A suspension arm of a warehouse robot swings a few degrees on a fixed 25 mm pin. This piece joins the arm to the pin's bushes. Measure along the pin from the inner lug's face.

- The pin is held by two lugs, 117 mm apart face to face.
- The arm is a 20 mm S355 plate from 24.5 to 44.5 mm, and can be bored to suit.
- Two flanged bushes, one from each end: outside 28 mm, 20 mm long in their seat (H7), flange 1.5 mm thick. The flanges run against the lugs with about 1 mm of play each.
- It enters from below through an opening 56 mm wide.
- Loads: 8 kN across the pin, midway between the lugs, and a tipping couple of 470 N m from side forces on the wheel.
- Dusty floors, no regreasing. 600 a year.

The couple decides the length. Two flanges and 1 mm of play at each end leave 112 mm between the lugs, and the boss uses all of it. The bushes' centres are then 92 mm apart, and the worst one carries 8/2 + 470/92 = 9.1 kN, or 18 MPa on its 25 × 20 mm.

The outer bush sits 60 mm beyond the arm's face, so the boss bends there with 546 N m. At 45 mm outside and 28 mm inside that is about 72 MPa. The 45 mm also passes the 56 mm opening.

It is turned from thick-walled S355 tube, which welds to the arm and saves drilling out a solid bar. The arm is welded round it on both faces. Welding would distort a finished seat, so the 28 H7 bore is cut afterwards, straight through, which keeps both bushes in line. A 1 mm chamfer at each end leads them in.

CAD program (FreeCAD, mm):

```python
"""Rocker boss. z = 0 is its inner end, 2.5 mm from the inner lug's face; z points to the outer lug."""

import FreeCAD as App
import Part
from FreeCAD import Vector

BOSS_D = 45
BOSS_L = 112
BUSH_OD = 28


def half_section(points):
    """The half section of a round piece, from (diameter, z) corners."""
    corners = [Vector(d / 2, 0, z) for d, z in points]
    return Part.Face(Part.makePolygon(corners + corners[:1]))


BOSS_SECTION = [(BUSH_OD + 2, 0), (BOSS_D - 2, 0), (BOSS_D, 1), (BOSS_D, BOSS_L - 1), (BOSS_D - 2, BOSS_L), (BUSH_OD + 2, BOSS_L), (BUSH_OD, BOSS_L - 1), (BUSH_OD, 1)]

boss = half_section(BOSS_SECTION).revolve(Vector(0, 0, 0), Vector(0, 0, 1), 360)

result = boss
Part.show(result)
```
